- Guides a roller that steadies the free end of a travelling head, both downward and upward.
- Datum: the deck's top and the roller's middle plane.
- The roller is 13 mm across and 5 wide, with its axis 9.3 mm above the deck. It may be set 1.5 mm to either side. Its 8 mm axle comes in from the left.
- The roller's axis travels from 47 to 327 mm from the deck's rear edge. The deck is flat from 13 to 337.
- Room: 8.4 mm to the left, where the deck ends, and 13.7 to the right, where a hose fitting stands.
- Loads: 200 N down from a leaning hand; 130 N upward when the needles' drive stalls.
- The deck is 2.28 mm sheet, and spills of dilute acid must not pass through it.
- Yearly need: 200.

A load in both directions calls for a channel that is open toward the axle. Its inside height is 13.8 mm, so the 13 mm roller runs on the lower flange with 0.8 mm free above. A 2 mm lip on the upper flange hangs 1.2 mm below the roller's top and keeps it from leaving sideways.

The walls are 2.8 mm. With the roller set fully to the left, the upward 130 N acts 10.3 mm from the web; over a 15 mm strip that is 130 × 10.3 / 19.6 = 68 MPa, well below the yield of 6063-T6. The 200 N goes straight into the deck.

An extruded section gives track, lip and web at once, and each piece is only sawn to 318 mm and drilled. That covers the roller's whole travel. Four M3 threads in the lower flange take screws from below. They lie beside the track, so the roller never crosses a hole. They are open to the channel, so each screw gets a bonded sealing washer between its head and the deck's underside, and the rail is bedded in a bead of silicone; this keeps spills from passing through the deck. The rail is coated, with both tracks masked.

The part in CadQuery (millimetres):

```python
"""Rail. The roller runs on its lower flange, 0.8 under the upper one; both tracks are masked from paint.

The origin lies on the deck's top, at the web's outer face and the rail's rear end: 11.6 to the right of the roller's middle plane and 14 from the deck's rear edge. x runs to the right, y to the front."""

import cadquery as cq

edge_break = 0.2  # on cut edges that a hand meets; pieces too long for the tumbler are brushed to it
rail_x = -145  # the web's outer face, from the deck's middle
rail_w, rail_wall, rail_room, rail_lip = 19, 2.8, 13.8, 2
rail_y, rail_l = 14, 318
rail_hole = (35, 4)  # along the rail, diameter
rail_screws = [(rail_x - 6, rail_y + y) for y in (20, 110, 200, 290)]

rail_h = rail_room + 2 * rail_wall
rail_section = [(0, 0), (0, rail_h), (-rail_w, rail_h), (-rail_w, rail_h - rail_wall - rail_lip), (rail_wall - rail_w, rail_h - rail_wall - rail_lip),
                (rail_wall - rail_w, rail_h - rail_wall), (-rail_wall, rail_h - rail_wall), (-rail_wall, rail_wall), (1 - rail_w, rail_wall), (1 - rail_w, 0)]

rail = (
    cq.Workplane("XZ")
    .polyline(rail_section)
    .close()
    .extrude(-rail_l)
    .faces("<Y or >Y")
    .edges()
    .chamfer(edge_break)
    .copyWorkplane(cq.Workplane("YZ"))
    .pushPoints([(rail_hole[0], rail_h / 2)])
    .circle(rail_hole[1] / 2)
    .cutBlind(-rail_wall)
    .copyWorkplane(cq.Workplane("XY"))
    .pushPoints([(x - rail_x, y - rail_y) for x, y in rail_screws])
    .circle(1.5)
    .cutBlind(rail_wall)
)

result = rail
```
